This gear turns a drive wheel's fork about its vertical axis, 95° each way. Datum: the steering axis, on top of the fork plate (z = 0).

- Fork plate below, with six M8 screws that come up through it on a 139 circle, the first at 30°.
- Slewing ring above, underside at z = 30. Its inner ring has a 115 bore and takes those screws. Its outer ring stands still, from 176 to 240 across.
- Pinion: 18 teeth, module 3, 20°, from z = 2 to 32, with its axis 162 away.
- A slip ring's flange, 96 across and 12 high, stands on the fork plate in the middle.
- Fixed stop blocks begin at radius 145.

Torque is 600 N·m, with peaks of 1200. The gear is greased and open to some dust. Yearly need: 40.

The centre distance sets the tooth count: 2 × 162/3 − 18 = 90. The tips reach radius 138, inside the stop blocks.

At the peak the teeth carry 1200/0.135 = 8.9 kN over 26 mm of shared width. That is about 8900/(26 × 3 × 0.44) = 260 N/mm² at the root, so I choose 42CrMo4, turned from hollow bar, hobbed and hardened.

The gear is also the spacer between fork and ring, so its hub is 30 mm high. The teeth stop at 28 mm, which keeps them 2 mm under the ring's fixed half. A collar 4 mm high enters the 115 mm bore and centres the gear on the bearing itself. The 100 mm bore clears the slip ring's flange.

Six 9 mm holes let the fork's screws pass through into the ring. At about 27 kN each, friction holds 6 × 27 × 0.15 × 0.0695 = 1.7 kN·m, above the peak.

CAD program (FreeCAD, mm):

```python
"""Steering gear."""

import math
import FreeCAD as App
import Part
from FreeCAD import Vector


def row(first, pitch, count):
    return [first + pitch * i for i in range(count)]


def circle(diameter, angles, about=(0, 0)):
    return [(about[0] + diameter / 2 * math.cos(math.radians(a)), about[1] + diameter / 2 * math.sin(math.radians(a))) for a in angles]


CLEAR = {3: 3.4, 4: 4.5, 5: 5.5, 6: 6.6, 8: 9, 10: 11, 12: 13.5, 16: 17.5, 20: 22}  # ISO 273, medium
LEAD_IN = 1
SLEW_BORE = 115
SLEW_CIRCLES = (139, 217)
SLEW_INNER = circle(SLEW_CIRCLES[0], row(30, 60, 6))
MODULE, GEAR_TEETH, BACKLASH = 3, 90, 0.15
GEAR_W = 30
Z = Vector(0, 0, 1)


def turned(profile):
    """A closed list of (radius, z), revolved about z."""
    points = [Vector(r, 0, z) for r, z in profile]
    section = Part.Face(Part.makePolygon(points + points[:1]))
    return section.revolve(Vector(0, 0, 0), Z, 360)


def involute_wheel(teeth):
    """Teeth of 20 degrees, with one centred on +x."""
    pitch_r, pressure = MODULE * teeth / 2, math.radians(20)
    base, tip, root = pitch_r * math.cos(pressure), pitch_r + MODULE, pitch_r - 1.25 * MODULE
    half = (math.pi * MODULE / 2 - BACKLASH) / (2 * pitch_r) + math.tan(pressure) - pressure
    start = max(base, root)
    flank = [(r, half - math.tan(math.acos(base / r)) + math.acos(base / r)) for r in row(start, (tip - start) / 4, 5)]

    def at(r, angle):
        return Vector(r * math.cos(angle), r * math.sin(angle), 0)

    def spline(points):
        curve = Part.BSplineCurve()
        curve.interpolate(points)
        return curve.toShape()

    edges, step = [], 2 * math.pi / teeth
    for middle in row(0, step, teeth):
        rising, falling = [at(r, middle - a) for r, a in flank], [at(r, middle + a) for r, a in flank[::-1]]
        # The hob leaves a radius of 0.38 module in the roots, which is drawn as a corner
        gap = [falling[-1], at(root, middle + flank[0][1]), at(root, middle + step - flank[0][1]), at(start, middle + step - flank[0][1])]
        edges += [spline(rising), Part.LineSegment(rising[-1], falling[0]).toShape(), spline(falling)]
        edges += [Part.LineSegment(a, b).toShape() for a, b in zip(gap, gap[1:]) if (a - b).Length > 0.001]
    return Part.Face(Part.Wire(edges))


GEAR_R = MODULE * (GEAR_TEETH + 2) / 2
GEAR_PILOT = SLEW_BORE / 2 - 0.04
GEAR_BLANK = [(50, 0), (GEAR_R, 0), (GEAR_R, GEAR_W - 2), (89, GEAR_W - 2), (85, GEAR_W), (GEAR_PILOT, GEAR_W), (GEAR_PILOT, GEAR_W + 3), (GEAR_PILOT - LEAD_IN, GEAR_W + 4), (50, GEAR_W + 4)]

blank = turned([(min(r, GEAR_R - 3 * MODULE), z) for r, z in GEAR_BLANK])
rim = involute_wheel(GEAR_TEETH).extrude(Z * (GEAR_W - 2))
rim = rim.cut(Part.makeCylinder(GEAR_R - 4 * MODULE, GEAR_W - 2))
part = blank.fuse(rim).removeSplitter()
for x, y in SLEW_INNER:
    part = part.cut(Part.makeCylinder(CLEAR[8] / 2, GEAR_W, Vector(x, y, 0)))

result = part
Part.show(result)
```
